Design the bracket that joins a surgical arm's last pivot to the side of its instrument rail. Datum: the pivot axis, and the plane of the rail's side face.

- The hollow pivot pin has a 28.5 mm shoulder and a flange 48 mm across and 5.5 mm thick. The flange seats 6.5 mm outside the datum plane, on four M4 countersunk screws on a 37 mm circle at 45°.
- The rail's back wall is 8 mm thick, centred 34 mm from the pivot. Along it are four M4 threads at ±10 and ±30 mm, 10 mm deep, and two pressed 3 mm dowels at ±20 mm.
- A flat cable, 5.1 mm wide and 0.6 mm thick, leaves the pin through a 5.5 mm hole in its side, centred 2.8 mm outside the datum plane, and enters the rail through a 5.5 mm hole, level with the pivot.
- The link behind ends 1 mm short of the datum plane and turns against the bracket.
- The tool's load puts 7 Nm on the joint.
- 120 a year.

Pin and rail must stay in line under 7 Nm, so this is one plate milled from 6061-T6, 12 mm thick, and painted. Its holes, the pin's recess and the face against the rail are masked and stay bare.

It is round about the pivot, 56 mm across, and widens to 76 mm along the rail to take the outer screws. The pin's flange drops into a 48.4 mm recess and ends flush with the outer face. That leaves 6.5 mm of metal under it for the M4 threads.

The rail's screws sit 4.5 mm deep. An M4 × 16 then reaches 16 − 7.5 = 8.5 mm into the 10 mm thread. The dowels hold the angle rather than the screws: 7 Nm over their 40 mm spacing is 175 N each, or 25 MPa of shear. Their holes are 0.01 mm over size, so the bracket slides on by hand.

A groove 8 mm wide and 5 mm deep on the rail side takes the flat cable from the pin's bore to the rail's hole.

CAD program (FreeCAD, mm):

```python
"""Rail lug. z is the pivot axis, and x points to the rail; the datum plane, the rail's side face, lies at z = 24, and the lug's outer face at z = 36."""

import math
import FreeCAD as App
import Part
from FreeCAD import Vector

CLEAR = {2: 2.4, 2.5: 2.9, 3: 3.4, 4: 4.5, 5: 5.5, 6: 6.6, 8: 9, 10: 11, 12: 13.5}
RECESS = {2: 4.4, 2.5: 5.2, 3: 6.2, 4: 7.8, 5: 9.5, 6: 11, 8: 14.5, 10: 17.5, 12: 20}
GRIP = 0.01
FORE_R = (34, 28)
PIN_SHOULDER = 28.5
PIN_FLANGE = (48, 5.5)
PIN_PCD = 37
LUG_W, LUG_SCREWS, LUG_DOWELS = (24, 36), (-30, -10, 10, 30), (-20, 20)
LUG_X = -96
RAIL_X = (-66, -36.5)
RAIL_FLOOR = -58


def polar(r, angle):
    return r * math.cos(math.radians(angle)), r * math.sin(math.radians(angle))


def ring(pcd, count, z=0, start=0):
    return [Vector(*polar(pcd / 2, start + k * 360 / count), z) for k in range(count)]


def grid(xs, ys, z=0):
    return [Vector(x, y, z) for x in xs for y in ys]


def deeper(spots, depth):
    return [s - Vector(0, 0, depth) for s in spots]


def block(xs, ys, zs, r):
    (x0, x1), (y0, y1), (z0, z1) = xs, ys, zs
    box = Part.makeBox(x1 - x0, y1 - y0, z1 - z0, Vector(x0, y0, z0))
    upright = [e for e in box.Edges if e.BoundBox.ZLength > (z1 - z0) / 2]
    return box.makeFillet(r, upright)


def drilled(spots, d, depth):
    return [Part.makeCylinder(d / 2, depth, s) for s in deeper(spots, depth)]


def screw_holes(seats, m, grip, recess):
    return drilled(seats, CLEAR[m], grip) + drilled(deeper(seats, -recess), RECESS[m], recess)


def pin_flange_seats(z):
    return ring(PIN_PCD, 4, z, start=45)


def pin_seat(top, bottom):
    """Recess, pilot and threads for a pivot pin's flange."""
    floor = top - PIN_FLANGE[1]
    return [
        Part.makeCylinder((PIN_FLANGE[0] + 0.4) / 2, top - floor, Vector(0, 0, floor)),
        Part.makeCone(PIN_SHOULDER / 2, (PIN_SHOULDER + 0.6) / 2, 0.3, Vector(0, 0, floor - 0.3)),
        Part.makeCylinder(PIN_SHOULDER / 2, floor - 0.3 - bottom, Vector(0, 0, bottom)),
    ] + drilled(pin_flange_seats(floor), 4, floor - bottom)


LUG_REACH = (RAIL_X[0] + RAIL_FLOOR) / 2 - LUG_X


def lug_seats():
    return grid((LUG_REACH,), LUG_SCREWS, LUG_W[1] - 4.5)


x, y = polar(FORE_R[1], 102)
z = LUG_W[0]
nose = Part.Arc(Vector(x, y, z), Vector(-FORE_R[1], 0, z), Vector(x, -y, z)).toShape()
corners = [Vector(x, -y, z), Vector(LUG_REACH + 10, -38, z), Vector(LUG_REACH + 10, 38, z), Vector(x, y, z)]
sides = [Part.LineSegment(a, b).toShape() for a, b in zip(corners, corners[1:])]
lug = Part.Face(Part.Wire([nose] + sides)).extrude(Vector(0, 0, LUG_W[1] - LUG_W[0]))
lug = lug.makeFillet(8, [e for e in lug.Edges if abs(e.CenterOfMass.y) > 38 - 0.01])

lug = lug.cut(pin_seat(LUG_W[1], LUG_W[0]))
lug = lug.cut(screw_holes(lug_seats(), 4, 8, 4.5))
lug = lug.cut(drilled(grid((LUG_REACH,), LUG_DOWELS, LUG_W[1]), 3 + GRIP, LUG_W[1] - LUG_W[0]))
lug = lug.cut(block((0, LUG_REACH + 4), (-4, 4), (LUG_W[0], LUG_W[0] + 5), 3.5))  # flat cable

result = lug.removeSplitter()
Part.show(result)
```
